Through the middle of each wrist joint of a robot, something must guard the wires from a motor shaft that spins at 3,030 rpm, leave 8 mm clear for their plugs, and carry the output's angle to an encoder at the rear; three per arm make 2,400 a year. Taking as datum the rear face of the output flange round its bore, 3 mm in front of the rim's, the flange's 10 mm bore runs 6.5 mm forward and a push-on bush for a 10 mm tube needs 2.5 mm beyond it, while to the rear the spinning bore is 12 mm from 4 mm on, and 13.5 mm from 16.5 mm to the bearing. A 10 x 15 x 4 bearing that must carry no thrust sits at 72 to 76 mm, a 10 mm encoder ring with an M2 set screw at 87 mm follows, and the wires must come out past a board whose rear face is at 94.7 mm and before a plate at 102.7 mm.

The tube carries almost no torque, but it must run true with 0.5 mm of air round it at the narrowest. I turn it from drawn 7075 tube: light, and hard enough for a set screw. Anodising guards the surface.

It is 104.5 mm long with an 8 mm bore. The middle is 11 mm across, which gives a 1.5 mm wall and a shoulder that stops against the flange. In front of it, a 9.96 mm length is bonded into the flange and stands out 2.5 mm for the bush.

The rear part is 9.99 mm, a close sliding fit for bearing and encoder ring. Its shoulder ends 1 mm short of the bearing, so the tube can slide and puts no thrust on it. The set screw bears on a flat 0.15 mm deep, which keeps its mark below the sliding surface. The wall there is 0.85 mm, so the screw must be tightened lightly. The end passes the board by 0.8 mm.

CAD program (build123d, mm):

```python
"""Wrist cable tube. z runs to the rear; the brief's datum, the flange's rear face round its bore, lies at z = -54.5."""

from build123d import *

EASE = (chamfer, 0.3)
SLIP = 0.04  # off a pilot or shaft
CLOSE = 0.01  # off one that centres the cam or an encoder ring, H6/h5
TIGHT = 0.02  # on a pressed pin or pilot; half of it on a bearing seat, k5
BAND_T = 1.5
SEAM_GAP = 0.5
TURNING_GAP = 2
LIP, LIP_PLAY = 3, 0.3  # centres the cap
CAP_WALL = 2
CAP_SCREW_INSET = 5.2
PILOT = 3  # of the output flange on the toothed ring, and of the adapter in the carrier
CAM_WEB = 3
CAM_PILOT = 1.5
ADAPTER_T, CARRIER_WALL, WINDING_GAP = 4, 10.5, 1
SEAL_W = 4
SEAL_WALL = 1.5
TRACK_UNDER, TRACK_RAMP = 0.2, 1  # the seal's track is thinner than the front bearing, which passes it without touching
SHOULDER_T = 1.2
SNAP_GROOVE = 1.3
SNAP_LAND = 0.8
TAPPED = 7.5  # depth of the small blind threads
STEADY_AT, STEADY_FLOAT = 9, 1  # bearing of the cable tube, which is free to slide in it
OUTPUT_RING_SET = 24
SET_FLAT = 0.15
SET_FLAT_W = 3
TUBE_END = 32.5
TUBE_OUT = 2.5


class Joint:
    """One size of joint. Its z runs along the axis toward the cap, from where the branch (along x) crosses it."""
    ring_pilot = PILOT

    def __init__(self):
        self.neck = self.barrel - 1  # branch and link ends
        self.collar = self.barrel - 2 * BAND_T
        self.room = self.barrel - 2 * self.wall
        self.lip = self.barrel - 2 * CAP_WALL - LIP_PLAY
        self.flange_face = -self.front - self.band / 2
        self.flange_back = -self.front + self.band / 2
        self.wear_seat = self.flange_back + SEAM_GAP
        self.nose = self.wear_seat + TURNING_GAP
        self.spline_face = self.flange_back - self.ring_pilot
        self.shaft_face = self.spline_face + 4 + CAM_WEB
        self.brim = self.spline_face + self.gear_len
        self.ring_face = self.brim - self.ring_len
        self.carrier_face = self.brim + ADAPTER_T
        self.seat = self.carrier_face + self.carrier_flange
        self.hub_end = self.carrier_face + self.front_bearing[2]
        self.washer_seat = self.carrier_face - self.washer_high
        self.seal_face = self.washer_seat - SEAL_WALL - SEAL_W
        self.stack_from = self.hub_end + WINDING_GAP + self.winding
        self.stack_to = self.stack_from + self.stack
        self.floor = self.stack_to + self.winding + WINDING_GAP
        self.deck = self.floor + CARRIER_WALL
        self.rear_from = self.floor + SHOULDER_T
        self.rear_to = self.rear_from + self.rear_bearing[2]
        self.cap_seat, self.cap_circle = self.rim + LIP, self.barrel - 2 * CAP_SCREW_INSET
        self.tube = self.steady[0]
        self.shaft_bore = self.tube + 2
        self.shaft_hollow, self.hollow_from = self.steady[1] - 1.5, self.shaft_face + TAPPED + 2
        self.motor_pilot = self.motor + 1
        self.shaft_nose = self.front_bearing[0] - 1
        self.shaft_tail = self.rear_bearing[0] - 1
        self.cam_seat = (self.shaft_nose - CLOSE, self.shaft_face, self.shaft_face + CAM_PILOT + 1)  # diameter, from, to
        self.seal_track = (self.front_bearing[0] - TRACK_UNDER, self.cam_seat[2] + 1.5, self.carrier_face - TRACK_RAMP)
        self.front_seat = (self.front_bearing[0] + TIGHT / 2, self.carrier_face, self.hub_end)
        self.rear_seat = (self.rear_bearing[0] + TIGHT / 2, self.rear_from, self.rear_to + SNAP_GROOVE + SNAP_LAND)
        self.brim_oring = self.brim_bore + 4
        self.spline_oring = self.output_circle - 6
        self.branch_seam = Pos(self.branch, 0, 0) * Rot(0, 90, 0)


class WristJoint(Joint):
    """J4, J5 and J6."""
    name = family = "Wrist"
    barrel, front, back, branch, band = 76, 56.5, 69, 51.5, 9
    rim, blend = 43.5, 5
    wall, front_bore, branch_bore, socket, seam_screws, seam_screw = 3.5, 70.6, 67, 67, 6, 3
    gear, gear_len, ring_len, teeth, spline, brim_bore = 70, 23.5, 16.5, 35.5, 50, 48  # size 14
    gear_circle, gear_screws, output_circle, output_screws = 64, 8, 44, 8
    ring_pilot = 2.5  # the wear ring runs clear of the heads of the reducer's screws
    motor, motor_gap, rotor_bore, stack, winding, motor_rim = 50, 35, 26, 8, 4, 1.6
    carrier, carrier_flange, lead_radius, gear_screw_len, grommet = 58, 3.5, 23.5, 30, 3
    front_bearing, rear_bearing, steady = (20, 32, 7), (20, 32, 7), (10, 15, 4)  # 6804, 6804, 6700
    clip_groove, clip_width = 15.4, 1.3
    washer, washer_high, washer_free, preload = (31.6, 26.4, 0.4), 1.6, 3, 50
    cam_circle, cam_screw = 15.5, 2
    brake, brake_circle, brake_watts = 43, 37.5, 4
    motor_ring, motor_track, motor_scale = 43.5, 30, ("iC-MU200", 32)
    output_ring, output_scale = 29, ("iC-MU", 32)
    pillar_circle, board = 51, 59
    rated, peak, torque_constant, brake_piece = 10, 36, 0.11, "Wrist brake"


WRIST = WristJoint()


def section(*corners):
    """Half section about z through corners (diameter, z); a third entry, (chamfer or fillet, size), breaks that corner."""
    with BuildSketch(Plane.XZ) as half:
        Polygon(*[(d / 2, z) for d, z, *_ in corners], align=None)
        for d, z, *edge in corners:
            for treat, size in edge:
                treat(half.vertices().sort_by_distance((d / 2, z))[0], size)
    return half.sketch


ABOVE = (Align.CENTER, Align.CENTER, Align.MIN)


def radial(diameter, angle=0, z=0):
    """A place on a round face, its z pointing outward."""
    return Rot(0, 0, angle) * Pos(diameter / 2, 0, z) * Rot(0, 90, 0)


def cable_tube_section(j):
    """Turns with the output and carries its angle to the rear encoder."""
    bore, bonded, seat, body = j.tube - 2, j.tube - SLIP, j.tube - CLOSE, j.tube + 1
    start, shoulder, end = j.flange_face - TUBE_OUT, j.deck + STEADY_AT - STEADY_FLOAT, j.deck + TUBE_END
    return section((bore, start, EASE), (bonded, start, EASE), (bonded, j.spline_face), (body, j.spline_face),
                   (body, shoulder), (seat, shoulder), (seat, end, EASE), (bore, end, EASE))


def tube_flat(j):
    return radial(j.tube - 2 * SET_FLAT, 0, j.deck + OUTPUT_RING_SET)


j = WRIST

with BuildPart() as part:
    revolve(cable_tube_section(j), Axis.Z)
    with Locations(tube_flat(j)):
        Box(SET_FLAT_W, j.tube, 1, align=ABOVE, mode=Mode.SUBTRACT)

result = part.part
```
